A latch holds a crimped mains contact in a connector housing and lets it out again for repair. Measure heights in mm from the board's front face.
1. The housing leaves a round room 6.2 across, from 0.8 to 9.3. Its back face stands 0.8 off the board around that room, and the next latch is 7.6 away.
2. The board has a 5.0 hole on the same axis.
3. The contact comes from behind, through the board. Its barrel is 3.8 across; its collar is 4.6, with the rear face at 9.5 when home.
4. An insulating sleeve, 4.5 across, covers the contact up to 4.
5. Hold the contact against 15 N toward the board.
6. Release: a thin tube, 4.75 outside, slid in along the wire.
7. Live parts at 277 V; air -40 to 65 °C.
8. 24,000 a year, fitted by hand without fasteners.

Four springy fingers in one moulded ring do this without a fastener. I choose unfilled PA6 V0, because the fingers must bend without cracking, and a straight-pull mould.

A rim 7 mm across and 0.7 thick lies in the 0.8 mm gap between housing and board, so the latch can't leave. The body is 6.1 mm across with a 4.8 mm bore, which passes the collar, the sleeve and the release tube.

The fingers are 6 mm long and close to 3.8 mm at their tips, at 9.1. The collar spreads each by 0.4 mm; the room leaves 0.5. The worst moment of fitting comes earlier, when the collar is 2.4 mm past the root and spreads a finger by 0.1 mm there. A finger is an arc in section, with its inner corners 0.57 mm from the neutral axis, so it then strains 3 x 0.57 x 0.1 / 2.4² = 3.0 %. The release tube is wider and strains the fingers more, so repair needs a trial. The tube must also slide over the 4.5 mm sleeve, so its wall has to stay under 0.125 mm. Once the collar is past, they stand behind it as short columns, and 15 N on about 3.4 mm² of tips makes 4.4 MPa.

The slits are about 1 mm wide and open to the tips, so the tool pulls straight out.

CAD program (FreeCAD, mm):

```python
"""Retaining collet."""

import math

import FreeCAD as App
import Part
from FreeCAD import Vector

DRAFT = 1
SEAT_Z = (9, 12)
SOCKET_D, COLLAR_Z = 3.8, (9.5, SEAT_Z[1])
COLLET_L, COLLET_D, COLLET_BORE, COLLET_RIM, FINGER_L, FINGER_SLIT = COLLAR_Z[0] - 0.4, 6.1, 4.8, (7, 0.7), 6, 1


def turned(profile):
    """Solid of revolution about z from (radius, z) points."""
    points = [Vector(r, 0, z) for r, z in profile]
    face = Part.Face(Part.makePolygon(points + points[:1]))
    return face.revolve(Vector(0, 0, 0), Vector(0, 0, 1), 360)


def collet_bore():
    """(radius, z) from the fingers' tips down to the lead-in on the board."""
    r = COLLET_BORE / 2
    return [(SOCKET_D / 2, COLLET_L), (r, COLLET_L - FINGER_L), (r + 0.03, 0.5), (r + 0.3, 0)]


# Its rim lies between housing and board, and four fingers close behind a mains socket's collar.
# A size 12 extraction tube, slid in along the wire, spreads them again
(rim, rim_t), r, root = COLLET_RIM, COLLET_D / 2, COLLET_L - FINGER_L
collet = turned([*collet_bore(), (rim / 2, 0), (rim / 2 - 0.02, rim_t), (r + 0.03, rim_t), (r, root), (SOCKET_D / 2 + 0.7, COLLET_L)])
top = (FINGER_SLIT + 0.2) / 2
bottom = top - FINGER_L * math.tan(math.radians(DRAFT))
section = [(-top, COLLET_L), (-bottom, root), (bottom, root), (top, COLLET_L), (-top, COLLET_L)]
slit = Part.Face(Part.makePolygon([Vector(-rim / 2, y, z) for y, z in section])).extrude(Vector(rim, 0, 0))
collet = collet.cut(slit).cut(slit.rotated(Vector(0, 0, 0), Vector(0, 0, 1), 90))

result = collet
Part.show(result)
```
